Shuts two oiled felt wipers into the end of a rail carriage, and takes the blow at the end of travel.

Datum: rail centreline and rail underside.
- Carriage end face: 89 wide, heights 30 to 59. M4 threads, 8 deep, at ±21.5 and ±33, height 52.
- Felts: at ±18.5 to ±31, heights 34 to 47.5. They stand 0.8 mm proud and must be pressed flush.
- An M4 adjusting screw passes through at the centreline, height 50. Its lock nut bears on this part.
- Rail to be cleared in motion: sides at ±22.5 up to height 36.5, then sloping in to ±17.8 at 39.5; ridges at ±14.5 to ±17.8, up to height 48, widening inward to ±12.5 at height 44.8 and below; 6 mm rods at ±17, height 43.5.
- Belt to be cleared: 20 wide, back at height 41.1.
- End stop: up to 50 N on each of two screw heads.
- Nothing may stand above height 59. 1,200 a year.

This is a flat lid with an awkward opening, so it is laser cut from 3 mm 5052 sheet and needs no tool of its own. With M4 × 10 screws, 7 mm of thread is left for the carriage, inside its 8 mm depth.

The outer edge follows the carriage's end face. The opening follows the rail at a small distance: 0.8 mm over the ridges, about 1.4 mm round the rods, 1.5 mm at the sides and 2.4 mm over the belt. Kept that close, the plate covers most of each felt and holds it in its pocket, while the felt alone touches the rod.

Five 4.5 mm holes take the four screws and the adjusting screw. The end-stop blow goes from the screw heads straight into the carriage, so it doesn't bend the plate. All corners have a 1 mm radius.

CAD program (FreeCAD, mm):

```python
"""End plate. x across the carriage, y up from the profile's underside."""

import FreeCAD as App
import Part
from FreeCAD import Vector

CLEARANCE = {3: 3.4, 4: 4.5, 5: 5.5}
PROFILE_H = 48
ROD_D, ROD_Y, ROD_Z = 6, 17, 43.5
RIDGE_Y = 14.5
SHOULDER_Z = (36.5, 39.5)
BELT_W = 20
CARRIAGE_W = 89
CARRIAGE_Z = (30, 59)
END_PLATE_T = 3
END_SCREW_Y = (21.5, 33)
END_SCREW_Z = 52
ARCH_Y = 24
ARCH_STEP_Y = 18.5
KEEL_Z = 42.5
TENSION_Z = 50
SIDES = (-1, 1)


def both_halves(half):
    return half + [(-y, z) for y, z in reversed(half)]


END_SCREWS = [(s * y, END_SCREW_Z) for s in SIDES for y in END_SCREW_Y]

bottom, top = CARRIAGE_Z
points = [Vector(y, z, 0) for y, z in both_halves([
    (BELT_W / 2, KEEL_Z + 1), (RIDGE_Y - 1, PROFILE_H + 0.8), (ARCH_STEP_Y, PROFILE_H + 0.8), (ROD_Y + ROD_D - 2, ROD_Z + 2),
    (ARCH_Y, SHOULDER_Z[0] + 1), (ARCH_Y, bottom), (CARRIAGE_W / 2, bottom), (CARRIAGE_W / 2, top)])]
outline = Part.Face(Part.makePolygon(points + points[:1]))
plate = outline.extrude(Vector(0, 0, END_PLATE_T))
plate = plate.makeFillet(1, [e for e in plate.Edges if e.BoundBox.ZLength > END_PLATE_T / 2])

holes = [Part.makeCylinder(CLEARANCE[4] / 2, END_PLATE_T + 2, Vector(y, z, -1))
         for y, z in END_SCREWS + [(0, TENSION_Z)]]
plate = plate.cut(holes)

result = plate
Part.show(result)
```
